- Joins a flap to the flat arm that holds it level when open.
- Datum: the flap's inner face. The flap is 15 mm plywood, and nothing may show on its front.
- The arm, 16 mm wide and 2.28 mm thick, turns on a 5 mm rivet whose axis is 12 mm off the face and parallel to the hinge. The rivet clamps up to 4.8 mm, arm included.
- The arm lies on the side toward the box wall, which is 5.5 mm from this part's near face.
- With 80 N on the flap's edge the arm pulls with 195 N: 157 N along the flap toward the hinge and 116 N straight off the face.
- Shut, it sits among bottles, so no sharp corners.
- 300 a year; no press tools.

The pull off the face is what could tear this out of the plywood. I make an angle from 2.28 mm brass, laser cut and bent. The upright has a 5.2 mm eye, 12 mm up, and the foot points away from the arm so that the arm swings free.

The foot's length matters. The upright lifts, the far end of the foot presses down, and two screws 11 mm from the upright's outer face hold between them. The arm pulls just outside the upright, so with 34 mm of foot they share 116 × 35/23 = 177 N; with 20 mm it would be about 270 N. They are 30 mm apart along the flap, so the 157 N at 12 mm height adds 63 N to one, about 150 N in all. Bending at the screw line is near 46 MPa.

Free corners are rounded by 4 mm, and tumbling breaks the edges.

The model, in CadQuery:

```python
"""Stay bracket."""

import cadquery as cq

BRASS = 2.28
BEND_R = 2
BRACKET_L, BRACKET_W, BRACKET_H, BRACKET_R, EYE_H, EYE_D = 34, 44, 21, 4, 12, 5.2
BRACKET_SCREWS, BRACKET_HOLE = [(11, -15), (11, 15)], 3.9

bracket = (
    cq.Workplane("XZ")
    .polyline([
        (0, 0),
        (BRACKET_L, 0),
        (BRACKET_L, BRASS),
        (BRASS, BRASS),
        (BRASS, BRACKET_H),
        (0, BRACKET_H),
    ])
    .close()
    .extrude(BRACKET_W / 2, both=True)
)
bracket = bracket.edges("|Y and <X and <Z").fillet(BEND_R + BRASS)
bracket = bracket.edges(cq.selectors.NearestToPointSelector((BRASS, 0, BRASS))).fillet(BEND_R)
bracket = bracket.edges("(|Z and >X) or (|X and >Z)").fillet(BRACKET_R)

eye = cq.Workplane("YZ", origin=(0, 0, EYE_H)).circle(EYE_D / 2).extrude(BRASS)
screws = cq.Workplane("XY").pushPoints(BRACKET_SCREWS).circle(BRACKET_HOLE / 2).extrude(BRASS)

result = bracket.cut(eye).cut(screws)
```
